A drawer hangs on two of these, one at each side, and slides 250 mm. Each spans a front and a rear post, 310 mm apart. The same piece should suit left and right.

Measure from midway between the posts, on their inner face. Each post has a housing 25 mm long, 21.7 mm high and 8.3 mm deep, with 7 mm corner radii. A pilot hole in it, 168 mm from the datum and 10.6 mm above its lower wall, takes a 3.5 × 25 mm countersunk screw. The drawer side passes 1.5 mm from the posts. Its groove is 22 mm high and 6 mm deep, with 6.5 mm corner radii at the front; when the drawer is shut, the groove's rounded front end must stop 160 mm from the datum.

The load is up to 37 N down, or 27 N up when the drawer is open. Near the front, separate glides carry the drawer, and the runner must not lift it off them. With the drawer on its glides, the groove's upper wall is 21.2 mm above the housings' lower walls. It rubs dry for decades. We need 20,000 a year.

Years of rubbing call for a hard, close-grained wood, so I choose maple and wax it. The strip is planed, then shaped and drilled on the router.

The groove sets the running part. A height of 21.2 mm leaves 0.8 mm of play, and standing 6.7 mm proud of the posts leaves 0.8 mm at the side. Behind it, 8.3 mm fills the housings, so the middle is 15 mm thick. With 37 N at mid-span it sees 37 × 310 / 4 / (15 × 21.2² / 6) = 2.6 MPa.

The proud part is 320 mm long, and its rounded nose stops the shut drawer. Over the last 60 mm it tapers by 1 mm above and below, which leaves the weight to the glides. Between the tapers its top just meets the groove's upper wall, with 21.2 − 21.2 = 0 mm to spare, so the strip may be planed a little under 21.2 mm but never over, or it lifts the shut drawer off its glides. A 1.5 mm chamfer leads the drawer in sideways.

Thin ends reach 24 mm into the posts, each with one countersunk screw beyond the nose, clear of the drawer. Both ends are alike, so the runner fits either side.

The part in CadQuery (millimetres):

```python
"""Runner. Lies along x, either way round; y = 0 is the posts' inner face, and the drawer rides on what stands proud of it."""

import math

import cadquery as cq

CASE_D = 380
POST_D = 35
GAP = 1.5
TRACK_H = 22
TRACK_DEPTH = 6
RUNNER_T, RUNNER_PLAY, RUNNER_SIDE_PLAY, NOSE_R = 15, 0.8, 0.8, 7
TAPER_L, TAPER, NOSE_LEAD = 60, 1, 1.5  # a nose leads the drawer in, and leaves its weight to the glide
LAP_L = 24
NOSE_L = 5
RUNNER_SCREW_EDGE = 13
SHORT_SCREW = (3.5, 25)
CLEARANCE = {3: 3.4, 3.5: 4, 5: 5.5}
SIDE_SPAN = CASE_D - 2 * POST_D
RUNNER_H, RUNNER_PROUD = TRACK_H - RUNNER_PLAY, GAP + TRACK_DEPTH - RUNNER_SIDE_PLAY
LAP_T, NOSE_X = RUNNER_T - RUNNER_PROUD, SIDE_SPAN / 2 + NOSE_L

lap = (
    cq.Workplane("XZ")
    .rect(SIDE_SPAN + 2 * LAP_L, RUNNER_H)
    .extrude(LAP_T)
    .edges("|Y")
    .fillet(NOSE_R)
)

nose_h = RUNNER_H / 2 - TAPER
arc_x, arc_z = NOSE_X - NOSE_R, nose_h - NOSE_R  # centre of the nose's upper corner
arc_mid = NOSE_R * math.sqrt(0.5)
proud = (
    cq.Workplane("XZ")
    .moveTo(0, RUNNER_H / 2)
    .lineTo(NOSE_X - TAPER_L, RUNNER_H / 2)
    .lineTo(arc_x, nose_h)
    .threePointArc((arc_x + arc_mid, arc_z + arc_mid), (NOSE_X, arc_z))
    .lineTo(NOSE_X, -arc_z)
    .threePointArc((arc_x + arc_mid, -arc_z - arc_mid), (arc_x, -nose_h))
    .lineTo(NOSE_X - TAPER_L, -RUNNER_H / 2)
    .lineTo(0, -RUNNER_H / 2)
    .mirrorY()
    .extrude(-RUNNER_PROUD)
)

leads = (
    cq.Workplane("XY")
    .pushPoints([(-NOSE_X, RUNNER_PROUD), (NOSE_X, RUNNER_PROUD)])
    .polygon(4, 2 * NOSE_LEAD)
    .extrude(RUNNER_H, both=True)
)

result = (
    lap.union(proud)
    .cut(leads)
    .copyWorkplane(cq.Workplane("ZX"))
    .pushPoints([(0, s * (SIDE_SPAN / 2 + RUNNER_SCREW_EDGE)) for s in (-1, 1)])
    .cskHole(CLEARANCE[SHORT_SCREW[0]], 2 * SHORT_SCREW[0], 90)
)
```
